The arm of a small quadcopter has thin faces on a soft wooden core. Under the motor, something inside the arm must take the clamping of the screws. The datum is the motor's axis.

- Space: 6 mm between the faces, glue lines included, in a round pad of 30 mm and a nose 10 mm wide that ends 23 mm out.
- Four M3 screws pass through, 9.5 mm from the axis along the arm and 8 mm across it. Each is tightened to 0.5 N m. The smallest seat is a sleeve of 5 mm outside diameter.
- The motor's base stands on four legs, each about 7 mm wide, over these screws.
- An M2 screw for the propeller guard passes through 18 mm out.
- The shaft's end and its clip need an 8 mm hole on the axis.
- Mass at the arm's tip must stay low.

At 0.5 N m an M3 screw pulls with about 0.5 / (0.2 x 0.003) = 833 N. Under the 5 mm sleeve, round a 3.4 mm hole, that is 79 MPa. Soft wood would crush; solid phenolic laminate holds.

A full disc would be needless mass, so the piece is a cross with arms 7 mm wide, directly under the legs of the motor's base. That leaves 1.8 mm of laminate beside each M3 hole. R4 in the inner corners keeps the cross whole around the 8 mm hole and lets a 3 mm cutter pass.

One arm runs on as a 6 mm nose to the guard's screw, again with 1.8 mm beside the hole. It leaves 2 mm on both sides for glue and core, so the core still closes round it.

The piece is 6 mm thick and is sanded to 5.8 mm for the glue lines, so that clamping goes from face to face through laminate. It is drilled and then routed in four passes.

CAD program (build123d, mm):

```python
"""Tip hard point. Solid laminate under the heads of the motor's and the guard's screws.

The origin lies at the quadcopter's centre: the motor's axis is at x = 170, y = 0, and +x points outward along the arm.
"""

from build123d import *

MOTOR_R = 170
M2_CLEAR = 2.4
M3_CLEAR = 3.4
BALSA_T = 6
NOSE_W = 10
ARM_BLEND = 6
NOSE_X = 18  # guard screw beyond the motor's axis
TIP_POINT_W = 7
TIP_POINT_BLEND = 4
POINT_WALL = 2
MOTOR_HOLES = [(9.5, 0), (0, 8), (-9.5, 0), (0, -8)]  # 16 x 19 motor cross
RELIEF_D = 8  # room for the shaft's clip


def tip_point_outline(gap=0):
    """A cross under the four legs of the motor's base, with a nose for the guard's screw."""
    nose = NOSE_W - 2 * (POINT_WALL - gap)
    with BuildSketch() as outline:
        with Locations((MOTOR_R, 0)):
            for hole in MOTOR_HOLES[:2]:
                SlotCenterPoint((0, 0), hole, TIP_POINT_W + 2 * gap)
        fillet(outline.vertices().sort_by_distance((MOTOR_R, 0))[:len(MOTOR_HOLES)], TIP_POINT_BLEND - gap)
        with Locations((MOTOR_R + NOSE_X / 2, 0)):
            SlotCenterToCenter(NOSE_X, nose)
        fillet(outline.vertices().filter_by(lambda v: abs(abs(v.Y) - nose / 2) < 0.01).group_by(Axis.X)[0], ARM_BLEND - gap)
    return outline.sketch


def drill_tip():
    with Locations((MOTOR_R, 0)):
        Hole(RELIEF_D / 2)
        with Locations(*MOTOR_HOLES):
            Hole(M3_CLEAR / 2)
        with Locations((NOSE_X, 0)):
            Hole(M2_CLEAR / 2)


outline = tip_point_outline()
with BuildPart() as point:
    extrude(outline, BALSA_T)
    drill_tip()

result = point.part
```
